- Holds the wing's half of an electrical connector, which a boom's half enters from below as the boom is raised into place.
- Datum: the connector's axis, upright, at its lower face.
- Connector: 56 mm across, 36 high, without a flange, glued in. Its contacts float by 0.6 mm.
- The only support is a carbon tube, 60 mm across, running spanwise; its axis is 85 mm aft and 22 mm above the datum.
- A 16 mm thick metal rib stands on the connector's fore-and-aft centreline and grips the same tube. The seat is slid on from ahead.
- Leads leave the connector sideways, above the lowest 8 mm.
- Load: the push of mating, by hand. Dry, -20 to +40 °C.
- 80 a year.

The seat must reach past a rib to a round tube, so it is a ring with two arms. Printed in nylon powder it is one piece, needs no tool for 80 a year and gives a little under a misaligned plug.

The ring is 7 mm high with a 2.5 mm wall and a 56.2 bore, which leaves the connector's sides free for the leads. The arms are 9.8 mm thick, with 16.4 mm between them, so they pass the rib with 0.2 mm on each side.

Each arm grows from about 20 mm high at the ring to 44 mm at the tube. There a hollow of 30.1 mm radius wraps the tube by about 94°. That is less than half a turn, so the seat slides on from ahead, and the hollow gives the glue an area that resists the upward push. It doesn't set the connector's height: until the glue sets, the seat can turn about the round tube, and 1° there moves the connector up or down by 1.5 mm. So a jig on the rib must hold the connector upright, with its lower face 22 mm below the tube's axis, until the glue has set.

The part in OpenSCAD (millimetres):

```openscad
// Socket seat. Holds the wing's half of the boom connector; its cheeks lie on the sleeve, each side of the boom rib.

$fn = 180;

FIT = 0.1;
SLIDE = 0.2;
SPAR_X = 1360;
SPAR_Z = 758;
SLEEVE_D = 60;
POWER_X = 1275;
BOOM_RIB_T = 16;
BOOM_PLUG_D = 56;
BOOM_PLUG_Z = 736;
SEAT_WALL = 2.5;

r = BOOM_PLUG_D / 2 + FIT;
x = SPAR_X - POWER_X;
z = SPAR_Z - BOOM_PLUG_Z;

module cheek_profile() {
    difference() {
        polygon([[r - 10, 0], [x - 12, 0], [x - 12, 2 * z], [x - 30, 2 * z], [r - 10, 16]]);
        translate([x, z]) circle(SLEEVE_D / 2 + FIT);
    }
}

module cheeks() {
    difference() {
        rotate([90, 0, 0])
            linear_extrude(BOOM_RIB_T + 20, center = true)
                cheek_profile();
        cube([4 * x, BOOM_RIB_T + 2 * SLIDE, 6 * z], center = true);
    }
}

difference() {
    union() {
        cheeks();
        cylinder(r = r + SEAT_WALL, h = 7);
    }
    cylinder(r = r, h = 4 * z, center = true);
}
```
